In this bath of a slide stainer, running water rinses a rack of slides. Heights z are in mm from its underside.
- It stands on a bar 25 wide under its middle, which runs back from 39 in front of the bath's centre. A 12 mm nozzle rises 8 mm from the bar at the bath's centre and feeds 1.5 L/min.
- A deck opening of 72 x 144 with R19 corners, z 114 to 115.5, steadies it. Neighbouring baths follow at 80 pitch.
- The rack is 60 x 118. Its slides hang from z 19.5 to 95.5 and must be fully under water.
- The rack's fork comes down to z 140.
- Water leaves at the front and rear ends into a tray below. When the feed stops, the bath must empty by itself.
- It lifts out by hand without tools and is autoclaved at 121 °C. Ethanol and xylene are carried in.
- 200 a year, alongside 2,600 other baths for the same size of opening.

Water has to rise past the slides and leave just above them. A window in each end has its sill at 98.5 mm, 3 mm over the glass. Each is 32 x 8 mm, which fits the 34 mm flat between the corners. Of the feed, 0.25 L/min leaves by a hole in the floor. Over both sills the other 1.25 L/min runs (0.000021 / (1.84 x 0.064))^(2/3), about 3.2 mm deep.

The bath is drawn in one piece from 0.8 mm stainless 316, so there are no seams to clean and it stands solvent and autoclave. Deep drawing pays because 2,800 baths a year can share the tools.

The body is 70 x 142 x 125 mm. Its rim overhangs 11 mm at each end, nearly 9 mm above the deck, for the fingers. A 12.4 mm hole drops over the nozzle. A 2.5 mm hole, 20 mm off centre and so clear of the bar, empties the bath. Full, it loses 0.6 x 4.9 mm² x 1.4 m/s = 4.1 cm³/s, or 0.25 L/min, well below the feed.

CAD program (CadQuery, mm):

```python
"""Rinse tank."""

import cadquery as cq

SHEET = 1.5
FLOOR = 22
FLOOR_TOP = FLOOR + SHEET
TANK_W, TANK_L, TANK_H, TANK_T, TANK_R, FLOOR_R = 70, 142, 150, 0.8, 18, 8
RIM_W, RIM_L, RIM_R = 75.4, 164, 2.4  # the rim is a grip at each end
TRAY_T = 1
TANK_Z = FLOOR_TOP + TRAY_T
MANIFOLD = 25
NOZZLE_D = 12
RINSE_Z = TANK_Z + MANIFOLD
WEIR_W, WEIR_H, WEIR_Z, WINDOW_R, SOCKET_D, WEEP_D, WEEP_X = 32, 8, 152, 3, NOZZLE_D + 0.4, 2.5, 20


def tank_form(depth, wall, size):
    """All that lies above the outer (wall 0) or inner skin of a drawn pot whose flange is size square."""
    under = depth - TANK_T + wall
    pot = (
        cq.Workplane("XY", origin=(0, 0, wall))
        .box(TANK_W - 2 * wall, TANK_L - 2 * wall, under - wall, centered=(True, True, False))
        .edges("|Z")
        .fillet(TANK_R - wall)
        .faces("<Z")
        .edges()
        .fillet(FLOOR_R - wall)
    )
    flange = cq.Workplane("XY", origin=(0, 0, under)).box(size, size, 20, centered=(True, True, False))
    mouth = cq.selectors.BoxSelector((-TANK_W, -TANK_L, under - 0.1), (TANK_W, TANK_L, under + 0.1))
    return pot.union(flange).edges(mouth).fillet(RIM_R + wall)


def make_tank(depth=TANK_H):
    return (
        cq.Workplane("XY")
        .box(RIM_W, RIM_L, depth + 1, centered=(True, True, False))
        .edges("|Z")
        .fillet(8)
        .intersect(tank_form(depth, 0, 2 * RIM_L))
        .cut(tank_form(depth, TANK_T, 2 * RIM_L))
    )


holes = (
    cq.Workplane("XY")
    .circle(SOCKET_D / 2)
    .moveTo(WEEP_X, 0)
    .circle(WEEP_D / 2)
    .extrude(4, both=True)
)
weir = (
    cq.Workplane("XY", origin=(0, 0, WEIR_Z - RINSE_Z))
    .box(WEIR_W, 2 * TANK_L, WEIR_H)
    .edges("|Y")
    .fillet(WINDOW_R)
)

result = make_tank(TANK_H - MANIFOLD).cut(holes).cut(weir)
```
